A drone's battery slides into its bay from behind. We need the housing around the cells; a separate cap closes its front. Datum: middle of the cap's front face, x forward, z up.

- Cells: 122 × 60 × 77 mm, from x = −22 to −144, centred. They may swell to 66 mm wide.
- Cap: its shoulder stands at x = −3 on the centreline and slopes back 3° toward both sides. Its spigot, about 68.6 × 79.6 mm, reaches x = −11.
- Bay: supporting faces at z = −41.5 and +42, each with a groove 5.6 mm wide and 3 mm deep along y = 0.
- Side room: y = ±36.4.
- A latch pushes forward at x = −149, from 21 mm off centre to the pack's edge, z = ±2.5.
- Bare hands must pull the pack out rearward.
- The pack weighs 1.35 kg and sees 3 g, or 40 N. Showers.
- 400 pieces a year at two per battery; about 5,000 other aircraft a year use the same battery.

Two pieces per battery suggest halves split on the centreline. I make them identical: one edge carries a tongue 1 mm thick and 1.2 mm high, the other its rebate. Turned half round, the same part closes on itself, so one mould serves. With the other aircraft sharing it, moulding in PC-ABS pays.

Walls are 1.6 mm. The inside half-width is 34.4 mm, which leaves 1.4 mm beside fully swollen cells. The sides draw at 0.6°. The open end follows the cap's 3° slope, which also lets mould steel close on steel without scraping.

Each half carries half of a 5 mm rail above and below. The rails stand 2.7 mm proud, so they clear the groove's bottom and the pack rests on the faces beside it. At the rear, a 12 mm grip with a lip gives fingers a hold. The rear corner is bevelled only 4 × 4 mm, which leaves the latch about 10 mm of flat face and clears the corners of swollen cells by 1.2 mm. A bevel of 13 × 5 mm would cut too deep for them: at their rear end, x = −144, the inside half-width would be only 31.2 mm where they need 33 mm, so their corners would press 1.8 mm into the wall.

CAD program (build123d, mm):

```python
"""Battery shell."""

from math import radians, tan
from build123d import *

UP = (0, 0, 1)
FORE = (1, 0, 0)
AFT = (-1, 0, 0)
ADD = Mode.ADD
CUT = Mode.SUBTRACT
SIDES = (1, -1)
GAP = 0.3
GLUE = 0.2
PACK_LENGTH, PACK_WIDTH, PACK_HEIGHT, PACK_R, PACK_WALL, PACK_CAP = 149, 72, 83, 6, 1.6, 3
RAIL = 5
RAIL_H = 3
PACK_LAP = (1, 1.2)
PACK_GRIP = 12
PACK_DRAFT, PACK_BEVEL, PACK_EDGE = 0.6, (4, 4), 1.5 * PACK_WALL  # the bevel clears the corners of swollen cells
MOUTH_LEAN = 3  # of a shell's open end, where the mould shuts off
PACK_TAPER, MOUTH_SETBACK = (PACK_WIDTH / 2 * tan(radians(angle)) for angle in (PACK_DRAFT, MOUTH_LEAN))


def on(at, way=UP, x_dir=None):
    return Plane(Vector(at), x_dir=x_dir, z_dir=Vector(way))


def oblong(plane, length, width, r=0):
    with BuildSketch(plane) as sketch:
        RectangleRounded(length, width, r) if r else Rectangle(length, width)
    return sketch.sketch


def outline(plane, corners, r=0, inset=0):
    turning = sum(a[0] * b[1] - a[1] * b[0] for a, b in zip(corners, corners[1:] + corners[:1]))
    with BuildSketch(plane) as sketch:
        Polygon(*(corners if turning > 0 else corners[::-1]), align=None)
        if inset:
            offset(amount=-inset, kind=Kind.INTERSECTION)
        if r:
            fillet(sketch.vertices(), r)
    return sketch.sketch


def block(x, y, z, r=0, mode=ADD):
    """A pad or pocket between two values on each axis, with upright corners of radius r."""
    extrude(oblong(on((sum(x) / 2, sum(y) / 2, min(z))), abs(x[1] - x[0]), abs(y[1] - y[0]), r), abs(z[1] - z[0]), mode=mode)


def span(size, middle=0):
    return middle - size / 2, middle + size / 2


def spot(place, *at):
    return (place * Pos(*at)).position


def heading(place, way):
    return spot(place, *way) - place.position


def shell_form(inset):
    """A battery shell's outside, or the room in it, from the seam on y = 0."""
    with BuildPart() as part:
        loft([outline(Plane.XZ.offset(-y), [(x, side * (PACK_HEIGHT / 2 - less)) for side in SIDES for x in (less - PACK_LENGTH, 0)[::side]])
              for y, less in ((0, inset), (PACK_WIDTH / 2 - inset, inset + PACK_TAPER))])
        fillet(part.faces().sort_by(Axis.Y)[-1].edges().filter_by(Axis.X), PACK_R - inset)
        split(bisect_by=on((PACK_BEVEL[0] - PACK_LENGTH, PACK_WIDTH / 2, 0), (PACK_BEVEL[1], -PACK_BEVEL[0], 0)).offset(inset))
        fillet([e for e in part.faces().sort_by(Axis.X)[:2].edges() if e.center().Y > 1], PACK_EDGE - inset)
        split(bisect_by=on((-PACK_CAP, 0, 0), heading(Rot(0, 0, MOUTH_LEAN), AFT)))
    return part.part


def shell_lap(side, play, mode):
    """The seam's step: a tongue on one edge, and its rebate on the other."""
    inside = PACK_HEIGHT / 2 - PACK_WALL
    block((10 - PACK_LENGTH - play, -12 + play), (0, -side * (PACK_LAP[1] + play)), (side * (inside - play), side * (inside + PACK_LAP[0] + play)), mode=mode)


skin, room = shell_form(0), shell_form(PACK_WALL)
with BuildPart() as part:
    add(skin)
    for side in SIDES:
        block((-PACK_LENGTH + 6, -PACK_CAP - 1), span(RAIL), (side * (PACK_HEIGHT / 2 - 1), side * (PACK_HEIGHT / 2 + RAIL_H - GAP)), RAIL / 2 - 0.1)
    extrude(oblong(on((1 - PACK_LENGTH, 0, 0), AFT, UP), 40, 3, 1), PACK_GRIP)  # finger grip with a lip
    extrude(oblong(on((-PACK_GRIP - PACK_LENGTH, 0, 0), FORE, UP), 40, 8, 1), 2)
    split(bisect_by=Plane.XZ, keep=Keep.BOTTOM)
    add(room, mode=CUT)
    shell_lap(1, 0, ADD)
    shell_lap(-1, GLUE / 2, CUT)

result = part.part
```
